A motor's plain 19 mm shaft sits inside a hollow hub whose tail, 23.98 mm outside, is slit into two halves; this part squeezes the tail so that friction carries 10.5 N m at peak, and it must release again for service. The tail's free length is 14.3 mm, from 30 to 15.7 mm ahead of the motor's flange face, everything spins at 3,000 rpm inside a 66 mm bore, and the only access is a 14 mm radial hole 23 mm ahead of that face. The gearbox maker needs 5,000 a year.

One M6 screw must do the gripping, because one hole gives access. It is of class 12.9, as 14 N m would overstrain an 8.8. Tightened to 14 N m it pulls about 12 kN, and two pressed halves then hold 0.12 × 2 × 11.7 kN × 9.5 mm = 27 N m.

The ring is turned from C45 bar, 47 outside, 24 bore and 14 wide, then slit by 2 mm and blackened. The screw crosses the slit 17 from the axis, leaving 1.7 between its clearance hole and the bore. Its head sits in a pocket 11 wide, 10 above the slit's middle. The 1.5 mm cheeks left beside the pocket tie the lug to the ring. An M6 × 20 screw then has 9 mm of thread beyond the slit.

The head's outer corner sweeps a 27 mm radius, inside the 33 available. A flat 21 from the axis, nearly opposite the slit, offsets the metal missing there. Pocket, hole and slit share one set-up.

The part in CadQuery (millimetres):

```python
"""Clamp ring. z = 0 is its front face, 30 mm ahead of the motor's flange face; z runs toward the motor, and the slit lies on +x."""

import cadquery as cq

EDGE = 0.5
CLEARANCE = {2.5: 2.7, 3: 3.4, 4: 4.5, 5: 5.5, 6: 6.6}
HUB_CLAMP_D = 24
CLAMP_OD = 47
CLAMP_W = 14
CLAMP_SLIT = 2
CLAMP_OFFSET = 17
CLAMP_SEAT = 10
CLAMP_POCKET = 11
BALANCE_AT, BALANCE_ANGLE = 21, 183  # a flat on the clamp ring offsets its slit and the screw's seat

ring = (
    cq.Workplane("XY")
    .circle(CLAMP_OD / 2)
    .circle(HUB_CLAMP_D / 2)
    .extrude(CLAMP_W)
    .edges("%CIRCLE")
    .edges(cq.selectors.RadiusNthSelector(-1))
    .chamfer(EDGE)
    .edges("%CIRCLE")
    .edges(cq.selectors.RadiusNthSelector(0))
    .chamfer(0.3)
)

# pocket for the screw's head; its cheeks tie the lug to the ring
pocket = (
    cq.Workplane("XZ", origin=(CLAMP_OD / 2, CLAMP_SEAT, CLAMP_W / 2))
    .slot2D(CLAMP_OD - 2 * CLAMP_OFFSET + CLAMP_POCKET, CLAMP_POCKET)
    .extrude(-CLAMP_OD)
)

slit = cq.Workplane("XY").box(CLAMP_OD, CLAMP_SLIT, CLAMP_W, centered=(False, True, False))
balance = (
    cq.Workplane("XY")
    .box(CLAMP_OD, CLAMP_OD, CLAMP_W, centered=(False, True, False))
    .translate((BALANCE_AT, 0, 0))
    .rotate((0, 0, 0), (0, 0, 1), BALANCE_ANGLE)
)

screw = cq.Workplane("XZ", origin=(CLAMP_OFFSET, 0, CLAMP_W / 2))
clearance_hole = screw.circle(CLEARANCE[6] / 2).extrude(-CLAMP_OD)
thread = screw.circle(6 / 2).extrude(CLAMP_OD)  # M6

result = ring.cut(pocket).cut(slit).cut(balance).cut(clearance_hole).cut(thread)
```
